The small coreless motors of a toy quadcopter have a plain 1 mm steel shaft that stands 4.2 mm out of the can, and each needs a pinion: 400,000 a year. It drives a nylon wheel of 66 teeth, module 0.3 and profile shift -0.3, with its axis 11.55 mm away and its teeth between 1.5 and 3.5 mm from the can's face. The wheel can float by 0.45 mm toward the can. At full throttle the motor gives 0.85 mN m at 42,000 rpm. The pinion must not slip on the shaft, and there is no flat or knurl on it to hold.

Centres of 11.55 mm at module 0.3 leave 11 teeth for the pinion. So few teeth would be undercut, so I shift the profile by +0.3, which thickens their roots. The force on a tooth is 0.85 mN m / 1.65 mm = 0.52 N, well within moulded acetal, which also runs dry on nylon.

The width is 3.1 mm, so the 2 mm wheel stays in full mesh as it floats. The same width gives the bore its grip. With a plain shaft only friction holds, so the bore is 0.95 mm, held to ±0.03 mm, and is tight all round even at its largest. That stretches the plastic by 5 %, and by up to 9 % at the smallest bore, with 0.85 mm of wall under the teeth. Splitting with age is the risk, and first samples need a warm ageing test.

The part in build123d (millimetres):

```python
"""Pinion. Its end at z = 0 is the one away from the motor, 3.8 mm from the can's face; +z points to the can."""

import math
from functools import cache
from build123d import *

DRAFT = 1.5
MODULE = 0.3
PINION_TEETH = 11
SHIFT = 0.3
BACKLASH = 0.1
DEDENDUM = 1.4
PINION_WIDTH = 3.1
PINION_BORE = 0.95


def lean(height, angle=DRAFT):
    return height * math.tan(math.radians(angle))


def polar(r, angle):
    return r * math.cos(math.radians(angle)), r * math.sin(math.radians(angle))


def turned(*profile):
    """A solid of revolution about z, from (r, z) corners."""
    with BuildPart() as solid:
        with BuildSketch(Plane.XZ):
            Polygon(*profile, align=None)
        revolve(axis=Axis.Z)
    return solid.part


def toothed(teeth, shift, thinning):
    """An involute wheel's face, 20 degrees, with a tooth on +x."""
    pitch = MODULE * teeth / 2
    base, tip, root = pitch * math.cos(math.radians(20)), pitch + MODULE * (1 + shift), pitch - MODULE * (DEDENDUM - shift)
    involute = lambda r: math.tan(a := math.acos(min(base / r, 1))) - a
    thickness = MODULE * (math.pi / 2 + 2 * lean(shift, 20)) - thinning
    half = lambda r: math.degrees(thickness / (2 * pitch) + involute(pitch) - involute(r))
    start, step = max(base, root), 360 / teeth
    radii = (start, (2 * start + tip) / 3, tip)
    with BuildSketch() as wheel:
        with BuildLine():
            for k in range(teeth):
                for side in (-1, 1):
                    ThreePointArc(*[polar(r, k * step + side * half(r)) for r in radii])
                    if root < start:
                        Line(polar(root, k * step + side * half(root)), polar(start, k * step + side * half(start)))
                Line(polar(tip, k * step - half(tip)), polar(tip, k * step + half(tip)))
                Line(polar(root, k * step + half(root)), polar(root, (k + 1) * step - half(root)))
        make_face()
    return wheel.sketch


def led_in_bore(d, length):
    """A straight bore with a lead-in at each end."""
    r = d / 2
    return turned((0, 0), (r + 0.15, 0), (r, 0.3), (r, length - 0.3), (r + 0.15, length), (0, length))


@cache
def make_pinion():
    with BuildPart() as pinion:
        extrude(toothed(PINION_TEETH, SHIFT, 0.25 * BACKLASH), amount=PINION_WIDTH, dir=(0, 0, 1))
        add(led_in_bore(PINION_BORE, PINION_WIDTH), mode=Mode.SUBTRACT)  # grips all round
    return pinion.part


result = make_pinion()
```
